This lathe chuck housing, 600 a year, turns at 4,500 rpm in coolant inside a 260 mm swing. Depths count from its front face. Two opposed jaws slide radially out to 103 mm: neck 34.96 mm wide, flange 58 mm wide between depths 20.02 and 35.48, then a 28 mm pad to 37 and a 14 mm web to 74, within radius 75 from depth 38. A 129.96 mm plunger slides behind them, stopping forward at 22. A 170 js5 spigot enters from the rear to 85, held by four M6 screws on 150 mm. Six M12 bolts on 133.4 mm, three a side at 30 degree steps, clamp everything to the spindle. An 82.88 mm cover, 7 mm thick with a 56 mm sleeve, sits flush on four M5 screws on 71 mm. Each jaw grips with 28.7 kN, 19 mm ahead of the face, against a 36 kN pull about 53 mm behind it.

Grip in front and pull behind tip each jaw, so the guides need deep lips, and their faces must resist wear. I turn the body from 42CrMo4 bar, 210 x 90 mm, which leaves a 20 mm rim round the 170 H6 recess. The steel is tough as tempered and can be hardened just at the guides and the bore, then ground.

The lips are 20 mm thick. Both guides are milled in one straight run, 35 mm wide at the neck and 62 mm inside. That leaves 2 mm beside each flange, room for R1.5 roots where the lips bend. Slots 16 mm wide clear the webs.

The 130 mm plunger bore breaks into the bolt holes, whose inner edges lie 60 mm from the axis, so the holes are finished first. Counterbores 13 mm deep sink the 12 mm bolt heads. A 3 mm wide run-out at the bore's floor lets the grinding wheel run clear of the ground length.

Two M10 holes of the same depth stand straight opposite each other in the rim, both 45 mm behind the face. One takes the lifting eye, the other keeps the body in balance. A single hole would take about 11 g out of one side, 94.5 mm from the axis. That is 1,040 g mm, or some 230 N at 4,500 rpm, where grade G 6.3 allows a 22 kg chuck about 300 g mm.

CAD program (CadQuery, mm):

```python
"""Body."""

import math
import cadquery as cq

EDGE = 0.5  # chamfer on edges and at the mouths of holes
PITCH = {4: 0.7, 5: 0.8, 6: 1, 8: 1.25, 10: 1.5, 12: 1.75}
CORE = {4: 3.3, 5: 4.2, 6: 5, 8: 6.8, 10: 8.5, 12: 10.2}
CLEAR = {5: 5.5, 6: 6.6, 12: 13.5}
BODY_D, BODY_L = 210, 90
BEVEL_R, BEVEL_Z = 2, 3.5
RING_MARKS, MARK_DEEP = (98, 164), 0.5  # centring rings on the face
DOTS, DOT_D = [(-93, -26), (89, 26), (93, 26)], 2.5  # one dot numbers guide 1, two dots guide 2
BOLT, BOLT_PCD, BOLT_SINK_D, BOLT_SINK = 12, 133.4, 20, 13  # A2-6; the bolts go in at the lathe
BOLT_ANGLES = (60, 90, 120, 240, 270, 300)
STOP, STOP_PCD, STOP_DEEP = 8, 178, 15  # tapped holes for work stops
FACE_ANGLES = (60, 120, 240, 300)
EYE, EYE_DEEP, EYE_Z = 10, 17, -45  # for the lifting eye; a second hole opposite keeps the balance
RECESS_D, RECESS_DEEP = 170, 5  # 8-inch power chuck recess
BORE_D, BORE_Z = 130, -22  # plunger bore, open to the bolt holes; its floor is the forward stop
RUNOUT_D, RUNOUT_W, CENTRE_D = 132, 3, 58  # wheel run-out at that floor, and the hole for the cover's sleeve
GUIDE_W, UNDERCUT_W, TROUGH_W = 35, 62, 30
UNDERCUT_R = 1.5  # roots of the guides' lips and floors, clear of the jaw's flange
LIP_Z, FLOOR_Z, TROUGH_Z = -20, -35.5, -38
MOUTH = 1  # chamfer where a guide meets the rim, and a web slot the bore
WEB_SLOT_W, WEB_SLOT_X = 16, 73  # clears the wedge's web
GUIDE_MOUTH_X = math.sqrt(BODY_D ** 2 - GUIDE_W ** 2) / 2 - MOUTH
SLOT_MOUTH_X = math.sqrt(BORE_D ** 2 - WEB_SLOT_W ** 2) / 2 + MOUTH
JAW_OUT = 103
TOOTH = 1.5
WEDGE_ANGLE, STROKE = 12, 17.5
SLOPE = math.tan(math.radians(WEDGE_ANGLE))
JAW_STROKE = STROKE * SLOPE
INDEX_X, TICK_L = -20.5 * TOOTH, 5
TICK_XS = (-JAW_OUT - INDEX_X, JAW_STROKE - JAW_OUT - INDEX_X)
COVER_D = 83
COVER_T = 7
COVER_SCREW = 5
COVER_PCD = 71
COVER_TAP = 8
PLATE_Z = RECESS_DEEP - BODY_L  # the adapter's front face is the rear stop
PLATE_SCREW = 6
PLATE_PCD = 150
PLATE_TAP = 12
PLATE_ANGLES = (30, 150, 210, 330)


def circle_of(pcd, angles):
    return [(pcd / 2 * math.cos(math.radians(a)), pcd / 2 * math.sin(math.radians(a))) for a in angles]


def mirrored(half):
    """A whole outline from its half on the side of +u."""
    return half + [(-u, v) for u, v in reversed(half)]


def pilot_depth(size, depth):
    return depth + 3 * PITCH[size]


def tapped_holes(part, plane, points, size, depth):
    return (
        part.copyWorkplane(plane)
        .pushPoints(points)
        .cskHole(size, size + 2 * EDGE, 90, depth)
        .pushPoints(points)
        .hole(CORE[size], pilot_depth(size, depth))
    )


def turned(outline):
    """The blank that an outline of (radius, z) sweeps."""
    return cq.Workplane("XZ").polyline(outline).close().revolve(360, (0, 0), (0, 1))


def dot(depth):
    """What a 90 degree point cuts where it stands."""
    return cq.Workplane(obj=cq.Solid.makeCone(depth, 0, depth, cq.Vector(0, 0, 0), cq.Vector(0, 0, -1)))


def vee(length, depth):
    """What a 90 degree point cuts on its way along y."""
    return (
        cq.Workplane("XZ")
        .polyline([(-depth, 0), (0, -depth), (depth, 0)])
        .close()
        .extrude(length / 2, both=True)
        .union(dot(depth).translate((0, -length / 2, 0)))
        .union(dot(depth).translate((0, length / 2, 0)))
    )


r, neck = BODY_D / 2, CENTRE_D / 2
body = turned([(neck, -COVER_T), (neck, BORE_Z), (RUNOUT_D / 2, BORE_Z), (RUNOUT_D / 2, BORE_Z - RUNOUT_W),
               (BORE_D / 2, BORE_Z - RUNOUT_W), (BORE_D / 2, PLATE_Z + EDGE), (BORE_D / 2 + EDGE, PLATE_Z),
               (RECESS_D / 2, PLATE_Z), (RECESS_D / 2, EDGE - BODY_L), (RECESS_D / 2 + EDGE, -BODY_L),
               (r - 2 * EDGE, -BODY_L), (r, 2 * EDGE - BODY_L), (r, -BEVEL_Z), (r - BEVEL_R, 0),
               (COVER_D / 2, 0), (COVER_D / 2, -COVER_T)])
for d in RING_MARKS:
    body = body.cut(turned([(d / 2 - MARK_DEEP, 0), (d / 2, -MARK_DEEP), (d / 2 + MARK_DEEP, 0)]))

guide = (  # both guides, in one run
    cq.Workplane("YZ")
    .polyline(mirrored([(TROUGH_W / 2, TROUGH_Z), (TROUGH_W / 2, FLOOR_Z), (UNDERCUT_W / 2, FLOOR_Z),
                        (UNDERCUT_W / 2, LIP_Z), (GUIDE_W / 2, LIP_Z), (GUIDE_W / 2, -EDGE),
                        (GUIDE_W / 2 + EDGE, 0)]))
    .close()
    .extrude(BODY_D, both=True)
    .edges("|X")
    .edges("<Y or >Y")
    .fillet(UNDERCUT_R)
)
body = body.cut(guide)

guide_mouths = (  # chamfers at the guides' mouths
    cq.Workplane("XY")
    .pushPoints([(GUIDE_MOUTH_X + GUIDE_W / 2, 0), (-GUIDE_MOUTH_X - GUIDE_W / 2, 0)])
    .polygon(4, 2 * GUIDE_W)
    .extrude(LIP_Z)
)
body = body.cut(guide_mouths)

# web slots, chamfered at the bore
web_slots = (
    cq.Workplane("XY", origin=(0, 0, TROUGH_Z))
    .slot2D(2 * WEB_SLOT_X + WEB_SLOT_W, WEB_SLOT_W)
    .extrude(-BODY_L)
)
slot_mouths = (
    cq.Workplane("XY", origin=(0, 0, TROUGH_Z))
    .pushPoints([(SLOT_MOUTH_X - WEB_SLOT_W / 2, 0), (WEB_SLOT_W / 2 - SLOT_MOUTH_X, 0)])
    .polygon(4, 2 * WEB_SLOT_W)
    .extrude(-BODY_L)
)
body = body.cut(web_slots).cut(slot_mouths)

face = cq.Workplane("XY")
bolts = circle_of(BOLT_PCD, BOLT_ANGLES)
body = (
    body.copyWorkplane(face)
    .pushPoints(bolts)
    .cskHole(BOLT_SINK_D, BOLT_SINK_D + 2 * EDGE, 90, BOLT_SINK)
    .pushPoints(bolts)
    .hole(CLEAR[BOLT])
)
body = tapped_holes(body, face, circle_of(STOP_PCD, FACE_ANGLES), STOP, STOP_DEEP)

cover_seat = cq.Workplane("XY", origin=(0, 0, -COVER_T))
body = tapped_holes(body, cover_seat, circle_of(COVER_PCD, FACE_ANGLES), COVER_SCREW, COVER_TAP)

plate_seat = cq.Workplane(cq.Plane(origin=(0, 0, PLATE_Z), xDir=(1, 0, 0), normal=(0, 0, -1)))
body = tapped_holes(body, plate_seat, circle_of(PLATE_PCD, PLATE_ANGLES), PLATE_SCREW, PLATE_TAP)

for plane, y in (("ZX", r), ("XZ", -r)):  # each plane faces outward
    rim = cq.Workplane(plane, origin=(0, y, EYE_Z))
    body = tapped_holes(body, rim, [(0, 0)], EYE, EYE_DEEP)

for x, y in DOTS:
    body = body.cut(dot(DOT_D / 2).translate((x, y, 0)))
for x in TICK_XS:
    body = body.cut(vee(2 * TICK_L, MARK_DEEP).translate((x, -GUIDE_W / 2, 0)))

result = body
```
